Four of these hold the plain bushes in which two vertical 25 mm shafts of a pneumatic lift slide. The bush is a bought polymer one, 28 mm outside and 21.5 long, with a flange of 35 × 1.5 mm. The block sits in a vertical channel of an aluminium plate, 44.06 mm wide and 3 mm deep, and the shaft's axis must stand 63 mm in front of the channel's floor, on its centreline. Two M8 screws come through the plate from behind, 11 mm to each side of that line. The shaft presses sideways with up to 310 N and drags the bush along its axis with about 60 N, in both directions. Water drips from above. With three lifts in a machine, 360 are made a year, and worn bushes must be exchangeable.

Alignment comes from the channel, so the block is 44 mm wide and has 0.06 mm of play in it. It is milled from 6061-T6 aluminium and anodised against dripping water.

The bore is 28 mm to H7, for a press fit, with a 0.5 mm lead-in. Around it the front is rounded to a diameter of 44 mm, which leaves 8 mm of wall. At 30 mm high, the block supports the whole bush.

The stroke drags the bush both ways, and a press fit in polymer can creep loose. The flange therefore lies in a 35.5 mm recess, 1.5 mm deep, flush with the face. An M8 thread 23.5 mm behind the axis takes a screw and a 16 mm washer, whose rim laps the flange by 2 mm. With that screw out, a worn bush can be pressed out.

Two M8 threads, 16 mm deep, enter from the back at mid-height. Bore and recess are cut in one set-up.

The part in FreeCAD (millimetres):

```python
"""Bush block, drawn with the flange's recess up. The shaft's axis is z, the face round the recess is z = 0, and the channel's floor is y = 63."""

import FreeCAD as App
import Part
from FreeCAD import Vector

BACK, DOWN, UP = Vector(0, 1, 0), Vector(0, 0, -1), Vector(0, 0, 1)
SIDES = (-1, 1)
TAP_DRILL = {4: 3.3, 5: 4.2, 8: 6.8, 10: 8.5, 12: 10.2, 14: 12}
TAP_RUNOUT = 4  # a blind hole is drilled so much deeper than its thread
LIFT_Y = -80
GUIDE_T = 20
GUIDE_SEAT = 3
SEAT_Y = GUIDE_SEAT - GUIDE_T  # the channel's floor; like LIFT_Y, the shaft's axis, it counts from the plate's back
BUSH_SEAT, BUSH_BLOCK_W, BUSH_BLOCK_H, BUSH_SCREW_X = 28, 44, 30, 11
FLANGE_SEAT, FLANGE_T, KEEPER_Y, KEEPER_THREAD = 35.5, 1.5, 23.5, 11  # a washer keeps the bush's sunk flange in
M8_DEPTH = 16  # blind threads in aluminium
EDGE_BREAK = 0.5


def holes(shape, points, d, depth, face=UP):
    """Holes that start at points on the face that looks that way."""
    for p in points:
        shape = shape.cut(Part.makeCylinder(d / 2, depth, Vector(*p), face * -1))
    return shape


def tapped(shape, points, d, depth, face=UP):
    shape = holes(shape, points, d, depth, face)
    return holes(shape, points, TAP_DRILL[d], depth + TAP_RUNOUT, face)


BUSH_BLOCK_TAPS = [(s * BUSH_SCREW_X, SEAT_Y - LIFT_Y, -BUSH_BLOCK_H / 2) for s in SIDES]

half = BUSH_BLOCK_W / 2
left_front = Vector(-half, 0, -BUSH_BLOCK_H)
right_front = Vector(half, 0, -BUSH_BLOCK_H)
right_back = Vector(half, SEAT_Y - LIFT_Y, -BUSH_BLOCK_H)
left_back = Vector(-half, SEAT_Y - LIFT_Y, -BUSH_BLOCK_H)
outline = Part.Wire([
    Part.Arc(left_front, Vector(0, -half, -BUSH_BLOCK_H), right_front).toShape(),
    Part.LineSegment(right_front, right_back).toShape(),
    Part.LineSegment(right_back, left_back).toShape(),
    Part.LineSegment(left_back, left_front).toShape(),
])
housing = Part.Face(outline).extrude(Vector(0, 0, BUSH_BLOCK_H))

housing = holes(housing, [(0, 0, 0)], FLANGE_SEAT, FLANGE_T)
housing = holes(housing, [(0, 0, -FLANGE_T)], BUSH_SEAT, BUSH_BLOCK_H)  # H7
housing = housing.cut(Part.makeCone(BUSH_SEAT / 2 + EDGE_BREAK, BUSH_SEAT / 2, EDGE_BREAK, Vector(0, 0, -FLANGE_T), DOWN))
housing = tapped(housing, [(0, KEEPER_Y, 0)], 8, KEEPER_THREAD)
housing = tapped(housing, BUSH_BLOCK_TAPS, 8, M8_DEPTH, BACK)

result = housing
Part.show(result)
```
